The moving plate of a holding brake: magnets pull it onto two ring poles, and a flat spring lifts it 0.3 mm when the coil is on. It has to close the magnetic path between the poles and hold 8.4 N m by friction.

From its friction face: the outer pole's rim is 75.6 to 80 mm in diameter and touches; the inner pole's ring, 39 to 46.4 mm, stays 0.05 mm away. A hub sleeve of 38.4 mm passes through the middle and must never touch. Behind lies the ring spring, 49 to 71 mm, the plate's only guide. Three M4 × 6 screws on a 60 mm circle fix the spring to the plate and enter it by 5.5 mm. Midway between them, three screw heads 7.6 mm across and 2.2 mm high stand toward the plate. Released, it rests on a 46 mm hub shoulder. It runs hot, near 120 °C. 3,000 a year.

Flux has to cross this plate from the inner ring to the outer one, so it is soft steel, 11SMnPb30, 6 mm thick and 80 mm across to cover the whole friction rim. It is parted from hollow bar. The friction face is case-hardened against wear and then ground flat.

The bore is 39.2 mm. That leaves 0.4 mm all round the hub's sleeve, so the plate can't bind there when hot, yet it still overlaps the 46 mm shoulder that it rests on.

Three M4 threads on the 60 mm circle take the spring's screws; each carries 8.4 / 0.03 / 3 = 93 N when the brake holds. The holes open to 4.5 mm for the last 1 mm under the friction face, which keeps the threads out of the hardened layer. Between them, three 8.5 mm holes go right through and swallow the other screws' heads, so the spring can lie close behind the plate.

The model, in CadQuery:

```python
"""Brake armature."""

from math import cos, radians, sin
import cadquery as cq

LEAD_IN = 0.5
CLEAR = {2.5: 2.9, 3: 3.4, 4: 4.5, 5: 5.5, 6: 6.6, 10: 11}
BRAKE_D = 80
ARMATURE_T, ARMATURE_BORE = 6, 39.2  # the flat spring alone guides the armature, whose bore clears the hub all round
THREAD_RELIEF = 1  # keeps the armature's threads out of its hardened face
LEAF_PCD = 60
HEAD_HOLE_D = 8.5


def polar(r, angle):
    return r * cos(radians(angle)), r * sin(radians(angle))


def ring_of(pcd, count, first=0):
    return [polar(pcd / 2, first + 360 * k / count) for k in range(count)]


def section(points):
    """Half section of a round piece, from (diameter, z) points."""
    return cq.Workplane("XZ").polyline([(d / 2, z) for d, z in points]).close()


def bore_profile(bore, top, bottom):
    """A through bore with a lead-in at each end, from bottom to top."""
    return [(bore + 2 * LEAD_IN, bottom), (bore, bottom + LEAD_IN), (bore, top - LEAD_IN), (bore + 2 * LEAD_IN, top)]


ARMATURE_SCREWS = ring_of(LEAF_PCD, 3)
HUB_SCREWS = ring_of(LEAF_PCD, 3, 60)

armature = (
    section([*bore_profile(ARMATURE_BORE, 0, -ARMATURE_T), (BRAKE_D, 0), (BRAKE_D, -ARMATURE_T)])
    .revolve(360, (0, 0, 0), (0, 1, 0))
    .faces(">Z")
    .workplane(origin=(0, 0, 0))
    .pushPoints(ARMATURE_SCREWS)
    .cboreHole(4, CLEAR[4], THREAD_RELIEF)
    .pushPoints(HUB_SCREWS)
    .hole(HEAD_HOLE_D)
)

result = armature
```
